A pool cleaner's nose is heavy under water. Two of these pieces, one each side, lift it a little. Take x from the middle of the piece; y and z come from the head's datum, front toward -y, in mm.

- Displace at least 11 cm³ each.
- The piece lies on a plate whose top is flat at z = 48.5 back from y = -108. Ahead of that it curves up on a radius of 55.6.
- Two pegs of 4 diameter stand on the plate at x = ±20, y = -116.5, up to z = 60.
- Ribs at x = ±10 end at z = 66 above the piece and should keep it down. They also come down ahead of y = -125.
- A wall stands behind, at y = -107.4.
- Sideways there is room to x = ±32.
- Always under water, to 3 m, chlorinated. Sixty thousand a year.

Eleven cubic centimetres have to fit in a slot 17.6 mm deep from front to rear, and the piece must stay light and dry inside. I use closed-cell foam, blown in a shut mould that parts along the curved underside.

The block is 56 mm long and 15 mm deep, and rises to z = 66, where the ribs touch it. That gives 12 to 13 cm³. The underside copies the plate's curve, so it sits without rocking.

Two blind holes, 4.1 mm wide, drop over the pegs and stop it from sliding. With the ribs above, it needs neither screw nor glue. The sides have 1.5 degrees of draft and the top edge a 3 mm round. The shape is symmetrical about its middle, so one mould serves both sides.

CAD program (build123d, mm):

```python
"""Bumper insert. A buoyant insert that lies on the nose plate"""

import math
from build123d import *

LEAST_DRAFT = 0.55
LEDGE_Z = 46
BUMPER_Z = LEDGE_Z + 0.1
CHIN_Y, CHIN_RADIUS = -108, 58
PLATE_THICK = 2.4
FLOAT_LENGTH = 56
FLOAT_Y = (-124, -109)
FLOAT_TOP_Z = 66
FLOAT_PEG_X = 20
FLOAT_PEG_Y = -116.5
FLOAT_PEG_D = 4


def tan(degrees):
    return math.tan(math.radians(degrees))


def polar(radius, degrees):
    return radius * math.cos(math.radians(degrees)), radius * math.sin(math.radians(degrees))


def rectangle(x0, x1, y0, y1, radius=0):
    (x0, x1), (y0, y1) = sorted((x0, x1)), sorted((y0, y1))
    return [(x0, y0, radius), (x1, y0, radius), (x1, y1, radius), (x0, y1, radius)]


def outline(corners, z=0, inset=0):
    """A closed wire of lines and corner arcs at height z, moved inward by inset."""
    bends = []
    for before, (x, y, radius), after in zip(corners[-1:] + corners[:-1], corners, corners[1:] + corners[:1]):
        come, go = Vector(x - before[0], y - before[1]).normalized(), Vector(after[0] - x, after[1] - y).normalized()
        turn = math.atan2(come.cross(go).Z, come.dot(go))
        inward = Vector(-come.Y - go.Y, come.X + go.X).normalized()
        corner = Vector(x, y, z) + inward * (inset / math.cos(turn / 2))
        radius = radius and max(radius - math.copysign(1, turn) * inset, 0.2)
        leg, sag = radius * math.tan(abs(turn) / 2), math.copysign(radius / math.cos(turn / 2) - radius, turn)
        bends.append((corner - come * leg, corner + inward * sag, corner + go * leg))
    edges = []
    for bend, following in zip(bends, bends[1:] + bends[:1]):
        if (bend[0] - bend[2]).length > 1e-6:
            edges.append(Edge.make_three_point_arc(*bend))
        edges.append(Edge.make_line(bend[2], following[0]))
    return Wire(edges)


def prism(corners, z0, z1, draft=0.0, inset=0.0):
    """An outline extruded from z0 to z1, up or down, narrowing by the draft."""
    if not draft:
        return Solid.extrude(Face(outline(corners, z0, inset)), (0, 0, z1 - z0))
    return Solid.make_loft([outline(corners, z0, inset), outline(corners, z1, inset + abs(z1 - z0) * tan(draft))], ruled=True)


def peg(x, y, diameter, z0, z1, draft=0.0):
    """A round boss or core pin from z0 to z1, narrowing by the draft."""
    base, height = Plane((x, y, z0), x_dir=(1, 0, 0), z_dir=(0, 0, z1 - z0)), abs(z1 - z0)
    return Solid.make_cone(diameter / 2, diameter / 2 - height * tan(draft), height, base) if draft else Solid.make_cylinder(diameter / 2, height, base)


def chin(lift=0.0):
    """All that lies under the bumper's lower edge, which curves up at the nose."""
    z, reach = BUMPER_Z + lift, 260
    centre = Vector(-reach, CHIN_Y, BUMPER_Z + CHIN_RADIUS)
    curve = [centre + Vector(0, *polar(CHIN_RADIUS - lift, -90 - angle)) for angle in (0, 20, 40)]
    rest = [curve[2], (-reach, -200, curve[2].Z), (-reach, -200, -20), (-reach, 150, -20), (-reach, 150, z), curve[0]]
    return Solid.extrude(Face(Wire([Edge.make_three_point_arc(*curve), *Wire.make_polygon(rest, close=False).edges()])), (2 * reach, 0, 0))


with BuildPart() as insert:
    add(prism(rectangle(-FLOAT_LENGTH / 2, FLOAT_LENGTH / 2, *FLOAT_Y, 4), LEDGE_Z, FLOAT_TOP_Z, 1.5))
    fillet(insert.faces().sort_by(Axis.Z)[-1].edges(), 3)
    add([chin(PLATE_THICK), *(peg(x, FLOAT_PEG_Y, FLOAT_PEG_D + 0.1, BUMPER_Z + 1.6, 61, LEAST_DRAFT) for x in (FLOAT_PEG_X, -FLOAT_PEG_X))], mode=Mode.SUBTRACT)

result = insert.part
```
